Blue LED strips run up grooves in the edges of the robot's aluminium uprights, and each needs a cover that spreads the light sideways and stands being hit by a plastic tote. Datum: the upright's edge face, depth measured inward. The groove is 15 wide down to 2 mm, 19 wide from 2 to 4 mm, and 12 wide from there to its bed at 8 mm. The LEDs rise 2.2 mm from the bed, one every 33 mm. The groove is open at the top, and the cover goes in from there before a cap or the screen head closes it. Below, the deck lies 768 mm under the upright's top. Lenses get changed on site. Each robot has four such grooves, so 4,000 a year.

One section over the full height, 4,000 times a year, calls for an extrusion sawn to length. Totes will strike it, so I choose polycarbonate, in a diffusing grade, over brittle acrylic.

Two flanges, 18 across and 1.5 thick, run in the 19 mm chamber and hold the lens without glue or screws; it slides out upward for a change. The body is 14 wide in the 15 mm mouth. That is half a millimetre of play a side, so a long sawn piece doesn't jam.

The face bows out 2 mm beyond the edge, so it also shows at an angle. Walls are 1.5 mm, and the back is open over the LEDs. About 6 mm lies between LED and lens against a pitch of 33, so the light shows as a row of soft points, not as a line. The length is 767, half a millimetre short at each end.

CAD program (build123d, mm):

```python
"""Lamp lens."""

from build123d import *

DECK_Z = 280
COLUMN_TOP = 1048
MOUTH_W = 15
CHAMBER_W = 19
GROOVE_STEP = 2
LENS_CROWN, LENS_PLAY, LENS_WALL = 2, 0.5, 1.5
LENS_L = COLUMN_TOP - DECK_Z - 2 * LENS_PLAY
UP = (0, 0, 1)


def lens_section():
    """x = 0 is the column's edge."""
    half, back = MOUTH_W / 2 - LENS_PLAY, -2 * GROOVE_STEP
    with BuildSketch() as section:
        with Locations((back, 0)):
            Rectangle(GROOVE_STEP - LENS_PLAY, CHAMBER_W - 2 * LENS_PLAY, align=(Align.MIN, Align.CENTER))
        for wall, mode in ((0, Mode.ADD), (LENS_WALL, Mode.SUBTRACT)):
            with BuildLine():
                Polyline((-wall / 2, wall - half), (back, wall - half), (back, half - wall), (-wall / 2, half - wall))
                ThreePointArc((-wall / 2, half - wall), (LENS_CROWN - wall, 0), (-wall / 2, wall - half))
            make_face(mode=mode)
    return section.sketch


with BuildPart() as lens:
    extrude(lens_section(), LENS_L, dir=UP)

result = lens.part
```
